A small relief valve vents the braking air of a pneumatic cylinder. Design its replaceable seat.

Datum: a ledge at the foot of a 14 mm hole; below it the hole is 12 mm. A guide stands on the seat, and its foot, 8.6 to 10.5 mm across, must be 2.5 mm above the ledge. The stack is clamped with about 1.25 kN.

The poppet is 7.95 mm across and ends in a blunt cone at 75 degrees to its axis. It must shut on its full 7.95 mm edge, because it is also sealed on that diameter and so ignores back pressure. Lifted, it passes 25 mm²; the seat must not be narrower.

Even when shut, about 1.8 mm² must stay open from below to the space round the guide's foot, so that the piston can creep home. The air carries dust. Pressure from below peaks at 3.3 MPa. Quantity: 1,200 a year.

For the poppet to shut on its outer edge, the seat must be steeper than the poppet's cone. The seat is therefore cut at 60 degrees to the axis, against the poppet's 75, and opens to 8.3 mm at the top. The poppet's edge rests 0.1 mm below the rim.

The throat is 7.2 mm, or 41 mm², so the valve's own 25 mm² sets the flow.

The permanent bleed is a notch milled from the throat out through one side of the rim, 1.6 mm wide and 1.2 mm deep. With the poppet 0.1 mm down, 1.6 x 1.1 = 1.8 mm² stay open. A drilled hole of that size could clog. The notch is open along its top, and every lift of the poppet blows it clean.

The outside is 13.97 mm, a close slide in the hole, and a small chamfer underneath leads it in. Stainless 303 resists damp air and cuts to a clean edge. Rim, throat and cone are turned in one chucking.

The model, in build123d:

```python
"""Valve seat."""

from math import radians, tan
from build123d import *

SLIP = 0.03
SMALL_LEAD = 0.3
VALVE_BORE = 14
SEAT_D, SEAT_RIM_D, SEAT_ANGLE, SEAT_L = 7.2, 8.3, 60, 2.5
ORIFICE_W, ORIFICE_DEPTH = 1.6, 1.2  # the fixed bleed is a notch in the seat, blown clean at each lift


def half_section(*corners):
    """The sketch of a body of revolution about z, from its corners as (diameter, z)."""
    with BuildSketch(Plane.XZ) as section:
        with BuildLine():
            Polyline([(d / 2, z) for d, z in corners], close=True)
        make_face()
    return section.sketch


def taper_length(large, small, angle):
    """Length of a cone between two diameters, at that angle to its axis."""
    return (large - small) / 2 / tan(radians(angle))


with BuildPart() as seat:
    revolve(half_section(
        (SEAT_D, 0), (VALVE_BORE - SLIP, 0), (VALVE_BORE - SLIP, SEAT_L), (SEAT_RIM_D, SEAT_L),
        (SEAT_D, SEAT_L - taper_length(SEAT_RIM_D, SEAT_D, SEAT_ANGLE))), Axis.Z)
    chamfer(seat.edges().filter_by(GeomType.CIRCLE).group_by(Axis.Z)[0], SMALL_LEAD)
    # Fixed orifice
    with Locations((0, 0, SEAT_L)):
        Box(VALVE_BORE, ORIFICE_W, ORIFICE_DEPTH, align=(Align.MIN, Align.CENTER, Align.MAX), mode=Mode.SUBTRACT)

result = seat.part
```
